A robot's turret needs a cover in two halves that meet at the middle plane; this note is for the far one, 100 a year. Datum: waist axis and floor; x backward, y outward from the middle plane.

It encloses a motor 180 square, centred on x -125, z 1450, that reaches y 432. A rubber foot at x 90, z 1485 backs the side at y 437. The arm and its rods swing out through front and back, within 150 of the middle plane and above z 1400. The platform's side face is at y 291, with its top at z 1050. Three M6 screws in it, at z 1042 and x -165, -80 and 5, must be reached from outside with the cover on. They hold a steel bracket that is glued inside the cover's skirt; a steel strip glued inside the flat front seam takes the near half's two screws. Keep the lower edge above z 880, as it turns over the fixed base, whose screw heads reach z 872.

It carries no load beyond a person leaning on it. It should let motor heat out and wipe clean.

At 100 a year an injection tool for a metre-long cover can't pay, and laminating by hand takes hours. An 8 mm ABS sheet, thermoformed over one mould, gives the rounded shape in one pull. Within a clamp frame of 1.1 x 1.2 m the sheet stretches from about 1.3 to 2.6 m², so its wall ends near the 4 mm drawn on average, and thinner where it draws furthest.

The half opens toward the middle plane. Its outline grows by nearly 20 mm from the side toward the seam, so it comes off the mould sideways. The side bulges to about 450, over the motor's end and the rubber foot.

Everything open is routed after forming. The arm's slot starts at z 1305 in front and 1290 behind, about 100 below the swinging parts. It is 157 from the middle plane low in front and 190 elsewhere. The seam edge is cut back 0.5, which leaves a 1 mm joint between the halves.

Three slanted vents, 220 x 18, let air in low on the side. The top one lies at z 1044, right over the three screws, so it also serves as their access. The skirt leans in at 35° and ends at z 940.

CAD program (build123d, mm):

```python
"""Far shell."""

import functools
import math
from build123d import *

def polar(r, angle, about=(0, 0)):
    return about[0] + r * math.cos(math.radians(angle)), about[1] + r * math.sin(math.radians(angle))


SHELL_WALL, SHELL_HEM, SHELL_SEAM = 4, 940, 0.5
SHELL_RIM = [(-400, 870), (-452, 990), (-512, 1100), (-552, 1205), (-534, 1305), (-472, 1450), (-362, 1603), (-143, 1784), (22, 1867), (202, 1927), (345, 1956),
             (398, 1960), (414, 1930), (380, 1782), (348, 1590), (348, 1429), (402, 1300), (426, 1195), (395, 1095), (332, 970), (230, 865), (-100, 830)]
SHELL_PANEL = [(-385, 930), (-425, 1000), (-432, 1090), (-412, 1195), (-384, 1290), (-325, 1415), (-230, 1543), (-70, 1668), (60, 1713), (190, 1742), (280, 1756),
               (318, 1756), (336, 1735), (332, 1670), (320, 1570), (320, 1429), (368, 1298), (390, 1197), (364, 1105), (305, 995), (215, 915), (-100, 890)]
SHELL_CHIN, SHELL_CROWN, SHELL_DOME = (180, 130, 70, 18), (-70, 1410), 380
SHELL_ROWS = [(-10, 20, 1, 0, 1), (60, 16, 0.95, 0, 1), (140, 11, 0.62, 0, 1), (200, 8, 0.26, 0, 1), (285, 3, 0.08, 0, 1), (330, 0, 0, 0, 1), (351, -3, 0, 0, 1), (362, -11, 0, 0.08, 1),
              (368, -15, 0, 0.24, 1), (384, -11, 0, 0.49, 1), (401, -2, 0, 0.88, 1), (407, 0, 0, 1, 0.97), (416, 0, 0, 1, 0.78), (440, 0, 0, 1, 0.45), (448, 0, 0, 1, 0.25), (449, 0, 0, 1, 0.12)]
TUCK, TUCK_ANGLE = 315, 35  # the skirt leans in to this half width at the hem
TUCK_BEVELS = [((-445, -372, 1023), (-0.55, -0.65, -0.53)), ((343, -391, 1053), (0.48, -0.61, -0.6))]  # its two corners: a point, the normal
TUCK_CORNERS, TUCK_CORNER_R, TUCK_CREASE, TUCK_CREASE_R = [(-436, -335, 970), (315, -350, 990)], 30, (-100, -423, 1094), 12
NOSE, NOSE_ANGLE = -568, 3  # flat at the front seam
SLOT_HALF, SLOT_NOTCH, SLOT_FRONT, SLOT_STEP, SLOT_R = 190, 157, 1305, 1457, 11
SLOT_BACK = 1290
VENTS, VENT_L, VENT_H, VENT_LEAN, VENT_R = [(-80, z) for z in (1044, 1008, 972)], 220, 18, 20, 4.5


def block(x0, x1, y0, y1, z0, z1, mode=Mode.ADD):
    with Locations(((x0 + x1) / 2, (y0 + y1) / 2, (z0 + z1) / 2)):
        Box(abs(x1 - x0), abs(y1 - y0), abs(z1 - z0), mode=mode)


def rounded(points, radius):
    """A polygon whose corners all have one radius."""
    with BuildSketch() as outline:
        Polygon(*points, align=None)
        fillet(outline.vertices(), radius)
    face = outline.face()
    return face if face.normal_at().Z > 0 else -face


def slab(outline, z0, z1):
    return Solid.extrude(outline.moved(Pos(0, 0, z0)), (0, 0, z1 - z0))


def cut_corners(points, closed):
    """Rounds a chain of points: each run gives its quarter points."""
    cut = [a + (b - a) * share for a, b in zip(points, points[1:] + points[:closed]) for share in (0.25, 0.75)]
    return cut if closed else [points[0], *cut[1:-1], points[-1]]


def heading(a, b, c):
    """The way in which a curve through three points runs at the middle one."""
    return ((b - a).normalized() * (c - b).length + (c - b).normalized() * (b - a).length).normalized()


def headings(ring):
    return [heading(*three) for three in zip(ring[-1:] + ring[:-1], ring, ring[1:] + ring[:1])]


TUCK_PLANE = Plane((0, -TUCK, SHELL_HEM), (1, 0, 0), (0, *polar(-1, TUCK_ANGLE)))
NOSE_PLANE = Plane((NOSE, 0, 0), z_dir=(*polar(-1, NOSE_ANGLE), 0))
RUN_OUT_PLANE = Plane((0, -500, SHELL_HEM - 10), z_dir=(0, -0.06, -1))  # where the formed sheet ends under the hem


@functools.cache
def shell_body(wall):
    """The near half as a solid, or the room inside it."""
    across, crown = Vector(0, 1, 0), Vector(SHELL_CROWN[0], 0, SHELL_CROWN[1])
    rim, side = [[Vector(x, 0, z) for x, z in outline] for outline in (SHELL_RIM, SHELL_PANEL)]
    rings = []
    for half, grown, chin, share, size in SHELL_ROWS:
        ring = [p + way.cross(across) * grown - Vector(jut * chin, 0, 0) for p, way, jut in zip(rim, headings(rim), SHELL_CHIN + (0,) * len(rim))]
        rays = [p + (q - p) * share - crown for p, q in zip(ring, side)]
        rings.append(cut_corners([crown + (ray * size + ray.normalized() * SHELL_DOME * (1 - size)) * size - across * half for ray in rays], True))
    rings = [list(ring) for ring in zip(*[cut_corners(list(line), False) for line in zip(*rings)])]
    outward = [[way.cross(across) for way in headings(rings[0])],
               *([heading(*three).cross(way).normalized() for *three, way in zip(before, ring, after, headings(ring))] for before, ring, after in zip(rings, rings[1:], rings[2:])),
               [-across] * len(rings[0])]
    sections = [Wire([Edge.make_spline([p - n * wall for p, n in zip(ring, normals)], periodic=True, parameters=list(range(len(ring) + 1)))]) for ring, normals in zip(rings, outward)]
    body, skirt = Solid.make_loft(sections), Solid.make_box(1400, 600, 1400, Plane((-700, -550, 800)))
    for facet in (RUN_OUT_PLANE, NOSE_PLANE):
        body = body.split(facet.offset(-wall), Keep.BOTTOM)
    for facet in (TUCK_PLANE, *(Plane(at, z_dir=normal) for at, normal in TUCK_BEVELS)):
        skirt = skirt.split(facet.offset(-wall), Keep.BOTTOM)
    skirt = skirt.fillet(TUCK_CORNER_R - wall, [skirt.edges().sort_by_distance(at)[0] for at in TUCK_CORNERS])
    body = (body & skirt).solid()
    return body.fillet(TUCK_CREASE_R - wall, [body.edges().sort_by_distance(TUCK_CREASE)[0]])


SLOT_FRONT_EDGE = [(30, SLOT_FRONT), (-SLOT_NOTCH, SLOT_FRONT), (-SLOT_NOTCH, SLOT_STEP), (-SLOT_HALF, SLOT_STEP), (-SLOT_HALF, 2100), (30, 2100)]
SLOT_BACK_EDGE = [(30, SLOT_BACK), (-SLOT_HALF, SLOT_BACK), (-SLOT_HALF, 2100), (30, 2100)]


def vent(x, z):
    return rounded([(x + i * VENT_L / 2 + j * VENT_LEAN / 2, z + j * VENT_H / 2) for i, j in ((1, 1), (-1, 1), (-1, -1), (1, -1))], VENT_R)


@functools.cache
def shell_half():
    with BuildPart() as cuts:
        block(-700, 700, -SHELL_SEAM, 30, 700, 2100)
        block(-700, 700, -500, 30, 700, SHELL_HEM)
        add(Plane.YZ * slab(rounded(SLOT_FRONT_EDGE, SLOT_R), -700, 0))
        add(Plane.YZ * slab(rounded(SLOT_BACK_EDGE, SLOT_R), 0, 700))
        add([Plane.XZ * slab(vent(*at), SLOT_HALF, 500) for at in VENTS])
    return shell_body(0).cut(*cuts.solids()).cut(shell_body(SHELL_WALL))


with BuildPart() as shell:
    add(mirror(shell_half(), Plane.XZ, mode=Mode.PRIVATE))

result = shell.part
```
